- Control panel on a mower's deck; keeps hose water from the keypad board and the deck's cable hole.
- Datum, mm: deck plane; u forward, v left, w up. The deck falls 4.5° forward.
- Deck: 2 mm foam gasket, working at 1.3; 3.9 screws from below at (-19,±42.5), (52,±47), (120,±46), (188,±42).
- Keypad board: upper face w 8; 2.9 screws at (-19,±33), (8,±33), (58,±33), (90,±33).
- Rubber keys, 12 × 14: u 24 and 42, v -20, 0, 20. Stop keys, 5.8 round: (-16,±10).
- Antenna below, u 127–183, to w 12.
- Safety key, 15 round: (72,0), foot at w 17.
- Lid rests at w 17; pin 4 × 70 at u 217, w 8; its nose fills v ±30.8.
- Stop button: pins 3 × 16 at u 26, w 11, from v ±40 outward; arms 4.2 thick at v ±44.8, u -8 to 39, swinging down 8°; springs at (-21,±30).
- 6,000 a year.

Many small interfaces in one cover call for a moulding. PC-ABS holds the hole positions and takes a slap on the stop button. The top lies at w 17 with 2.5 mm walls, which clears the antenna by 2.5 mm.

The screw bosses reach down to the deck and land on it. They, not the fitter, set the gasket at 1.3 mm. Shorter bosses end at w 8 and hold the keypad board up, so it can press the rubber keys to the ceiling.

The button's arms must dip below the top, where rain would follow them. Each gets its own closed pocket, 5.4 mm wide, with a drain slot at the rear. The floor rises 4.7° forward, just more than the deck falls, so on level ground water only just runs back.

Two cheeks at the front embrace the lid's nose and hold its pin. Slides form the pin holes; those of the stop pins end blind in a boss. A collar 5 mm high stands round the safety key.

CAD program (FreeCAD, mm):

```python
"""Console."""

import math
import FreeCAD as App
import Part
from FreeCAD import Vector

DRAFT = 1
LEAST_DRAFT = 0.6
BOSS_D = 8.5
PILOT_D = 3.1
SMALL_BOSS_D = 6.5
SMALL_PILOT_D = 2.3
GASKET_GAP = 1.3
BOARD_T = 1.6
PIN_GRIP = 0.06
LID = [(3, -56, 2), (170, -54, 200), (231, -46, 34)]
CONSOLE, CONSOLE_FRONT = [(-35, -50, 8), (4, -50), (8, -56, 3), *LID[1:]], (205, -49.2, 3)  # beyond its front wall lie the cheeks of the hinge
CONSOLE_H, CONSOLE_WALL = 17, 2.5
CONSOLE_SCREWS = [(-19, -42.5), (52, -47), (120, -46), (188, -42)]
LID_PIVOT, LID_OPEN, LID_PIN, LID_PIN_RECESS_D = (217, 8), 60, (4, 70), 6.5
LID_CHEEK_Y = 31.1
LID_CHEEK_T = 3.9
STOP_PIVOT = (26, 11)
STOP_PIN = (3, 16)
STOP_PIN_Y = 40
STOP_ARM_Y = 44.8
STOP_POCKET_U = (-13, 42.5)
STOP_POCKET_FLOOR = 3.8
STOP_POCKET_SLOPE = 4.7
STOP_SPRING_AT = (-21, 30)
STOP_KEYS = [(-16, -10), (-16, 10)]
KEYS = [(u, v) for u in (24, 42) for v in (-20, 0, 20)]
KEY_AT = (72, 0)
KEY_D = 16
KEYPAD_Z = 6.4
KEYPAD_SCREWS = [(-19, -33), (8, -33), (58, -33), (90, -33)]


def tan(degrees):
    return math.tan(math.radians(degrees))


def both(points):
    """Places on the right side, followed by the same on the left."""
    return [*points, *((p[0], -p[1], *p[2:]) for p in reversed(points))]


def oblong(length, width, radius, x=0, y=0):
    return [(x + i * length / 2, y + j * width / 2, radius) for i, j in ((-1, -1), (1, -1), (1, 1), (-1, 1))]


def hand(corners):
    """1 if the corners run counterclockwise, else -1."""
    return 1 if sum(a[0] * b[1] - a[1] * b[0] for a, b in zip(corners, [*corners[1:], corners[0]])) > 0 else -1


def inset(corners, by):
    """The same outline, moved inward."""
    spots = [Vector(c[0], c[1], 0) for c in corners]
    way, moved = hand(corners), []
    for k, corner in enumerate(corners):
        a, b = (spots[k] - spots[k - 1]).normalize(), (spots[(k + 1) % len(spots)] - spots[k]).normalize()
        spot = spots[k] + Vector(0, 0, way).cross(a + b) * (by / (1 + a.dot(b)))
        radius = corner[2] if len(corner) > 2 else 0
        moved.append((spot.x, spot.y, radius and max(radius - by * math.copysign(1, way * a.cross(b).z), 0.8)))
    return moved


def tapered(corners, z0, z1, draft=DRAFT):
    """A drafted prism that has this outline, of corners (u, v) or (u, v, radius), at z0 and narrows toward z1."""
    corners = corners[::hand(corners)]
    spots = [Vector(c[0], c[1], z0) for c in corners]
    up, rise, shrink = Vector(0, 0, 1), Vector(0, 0, z1 - z0), abs(z1 - z0) * tan(draft)
    faces, rims, runs = [], ([], []), []
    for k, corner in enumerate(corners):
        here = spots[k]
        a, b = (here - spots[k - 1]).normalize(), (spots[(k + 1) % len(spots)] - here).normalize()
        normal_a, normal_b = up.cross(a), up.cross(b)
        inward = (normal_a + normal_b) * (1 / (1 + a.dot(b)))
        turn = math.copysign(1, a.cross(b).z)
        radius = turn * (corner[2] if len(corner) > 2 else 0)
        if radius or turn < 0:  # the draft rounds a sharp inside corner, from nothing at z0
            centre = here + inward * radius
            bisector = (normal_a + normal_b).normalize()
            start, middle, end = [(centre - n * radius, centre - n * (radius - shrink) + rise) for n in (normal_a, bisector, normal_b)]
            faces += Part.makeLine(*start).revolve(centre, up * turn, math.degrees(a.getAngle(b))).Faces
            for rim, arc in zip(rims, zip(start, middle, end)):
                if (arc[2] - arc[0]).Length > 1e-6:
                    rim.append(Part.Arc(*arc).toShape())
            runs.append([start, end])
        else:
            runs.append([(here, here + inward * shrink + rise)])
    for run, following in zip(runs, runs[1:] + runs[:1]):
        (root_a, tip_a), (root_b, tip_b) = run[-1], following[0]
        faces.append(Part.Face(Part.makePolygon([root_a, root_b, tip_b, tip_a, root_a])))
        rims[0].append(Part.makeLine(root_a, root_b))
        rims[1].append(Part.makeLine(tip_a, tip_b))
    faces += [Part.Face(Part.Wire(Part.sortEdges(rim)[0])) for rim in rims]
    return Part.Solid(Part.Shell(faces))


def peg(x, y, d, z0, z1, draft=LEAST_DRAFT):
    """A drafted round boss or core pin from its root at z0 to its tip at z1, where it is d across."""
    return Part.makeCone(d / 2 + abs(z1 - z0) * tan(draft), d / 2, abs(z1 - z0), Vector(x, y, z0), Vector(0, 0, z1 - z0))


def pilot(x, y, d, mouth, floor):
    """A cored hole for a thread-forming screw, which is d across where the thread bites."""
    return peg(x, y, d - 2 * (abs(floor - mouth) - 5) * tan(LEAST_DRAFT), mouth, floor)


def sideways(corners, half=70):
    """A prism across the mower, with this outline in (x, z)."""
    return tapered(corners, -half, half, 0).rotated(Vector(0, 0, 0), Vector(1, 0, 0), 90)


def rib(a, b, thickness, z0, z1, draft=LEAST_DRAFT):
    """A drafted rib from a to b with its root at z0."""
    side = Vector(0, 0, 1).cross(Vector(b[0] - a[0], b[1] - a[1], 0)).normalize() * (thickness / 2)
    return tapered([(a[0] - side.x, a[1] - side.y), (b[0] - side.x, b[1] - side.y), (b[0] + side.x, b[1] + side.y), (a[0] + side.x, a[1] + side.y)], z0, z1, draft)


def across(pivot, d, half):
    """A round across the mower, through a pivot (u, w)."""
    return Part.makeCylinder(d / 2, 2 * half, Vector(pivot[0], -half, pivot[1]), Vector(0, 1, 0))


CONSOLE_BOX = both([*CONSOLE[:-1], CONSOLE_FRONT])
KEYPAD_TOP = KEYPAD_Z + BOARD_T
CONSOLE_CEILING = CONSOLE_H - CONSOLE_WALL


def over_pocket_floor(body, deeper=0):
    floor = [(u, STOP_POCKET_FLOOR - deeper + (u - STOP_POCKET_U[0]) * tan(STOP_POCKET_SLOPE)) for u in (-50, 100)]
    return body.common(sideways([*floor, (100, 30), (-50, 30)]))


def console_shape(wall):
    """The console's outside, or with a wall the same further in: its two cheeks follow the lid's outline, and are rounded about the pin."""
    (pivot_u, pivot_w), top = LID_PIVOT, CONSOLE_H
    knee = pivot_u + (top - pivot_w) * tan(LID_OPEN / 2)
    side = inset([(-50, -5), (-50, top), (knee, top, top - pivot_w), (knee + (top + 5) / tan(LID_OPEN), -5)], wall)
    lean = top * tan(DRAFT)
    gap = oblong(60, 2 * (LID_CHEEK_Y + lean + LID_CHEEK_T * bool(wall)), 0, CONSOLE_FRONT[0] - lean - wall + 30)
    return tapered(inset(both(CONSOLE), wall), GASKET_GAP, top + 1).common(sideways(side)).cut(tapered(gap, top, 0))


def console_body():
    rear, front = STOP_POCKET_U
    front_u = CONSOLE_FRONT[0]
    cheek_rooms = console_shape(CONSOLE_WALL).common(sideways([(front_u - 5 * tan(DRAFT), -5), (260, -5), (260, 30), (front_u + 30 * tan(DRAFT), 30)]))
    console = console_shape(0)
    console = console.cut([tapered(inset(CONSOLE_BOX, CONSOLE_WALL), GASKET_GAP, CONSOLE_CEILING), *cheek_rooms.Solids])
    bosses = [peg(u, v, BOSS_D - 0.5, CONSOLE_CEILING, 0) for u, v in both(CONSOLE_SCREWS)] + [peg(u, v, SMALL_BOSS_D, CONSOLE_CEILING, KEYPAD_TOP) for u, v in both(KEYPAD_SCREWS)]
    bosses += [peg(STOP_SPRING_AT[0], v, 6, CONSOLE_H, CONSOLE_H + 2.5, 4) for v in (-STOP_SPRING_AT[1], STOP_SPRING_AT[1])]
    bosses.append(peg(*KEY_AT, KEY_D + 4.4, CONSOLE_H, CONSOLE_H + 5))
    console = console.fuse(bosses).removeSplitter()
    for side in (-1, 1):  # a closed pocket for each arm of the stop button, with its drain slot; a boss keeps the pin's hole blind
        v = side * STOP_ARM_Y
        console = console.fuse([over_pocket_floor(rib((rear - 2.2, v), (front + 2.2, v), 9.4, CONSOLE_CEILING, 0), 2), rib((STOP_PIVOT[0], side * (STOP_PIN_Y - 1.4)), (STOP_PIVOT[0], side * 54.5), 7, CONSOLE_CEILING, STOP_PIVOT[1] - 3.5)]).removeSplitter()
        console = console.cut([over_pocket_floor(rib(a, b, wide, CONSOLE_H, 0)) for a, b, wide in (((rear, v), (front, v), 5.4), ((rear + 1.8, v), (rear + 1.8, side * 52), 3.6))]).removeSplitter()
    console = console.cut([pilot(u, v, PILOT_D, 0, CONSOLE_CEILING + 0.4) for u, v in both(CONSOLE_SCREWS)] + [pilot(u, v, SMALL_PILOT_D, KEYPAD_TOP, CONSOLE_H - 1.2) for u, v in both(KEYPAD_SCREWS)])
    return console.cut([peg(*KEY_AT, KEY_D, CONSOLE_H + 5, CONSOLE_H), *(tapered(oblong(12.8, 14.8, 3.4, u, v), CONSOLE_CEILING, CONSOLE_H, 2) for u, v in KEYS), *(peg(u, v, 6.8, CONSOLE_CEILING, CONSOLE_H, 2) for u, v in STOP_KEYS)])


console = console_body()
console = console.cut(across(LID_PIVOT, LID_PIN_RECESS_D, 60).cut(across(LID_PIVOT, LID_PIN_RECESS_D, LID_PIN[1] / 2 - 0.2)))
console = console.cut([across(LID_PIVOT, LID_PIN[0] - PIN_GRIP, 60), across(STOP_PIVOT, STOP_PIN[0] - PIN_GRIP, 60).cut(across(STOP_PIVOT, STOP_PIN[0], STOP_PIN_Y))])

result = console.removeSplitter()
Part.show(result)
```
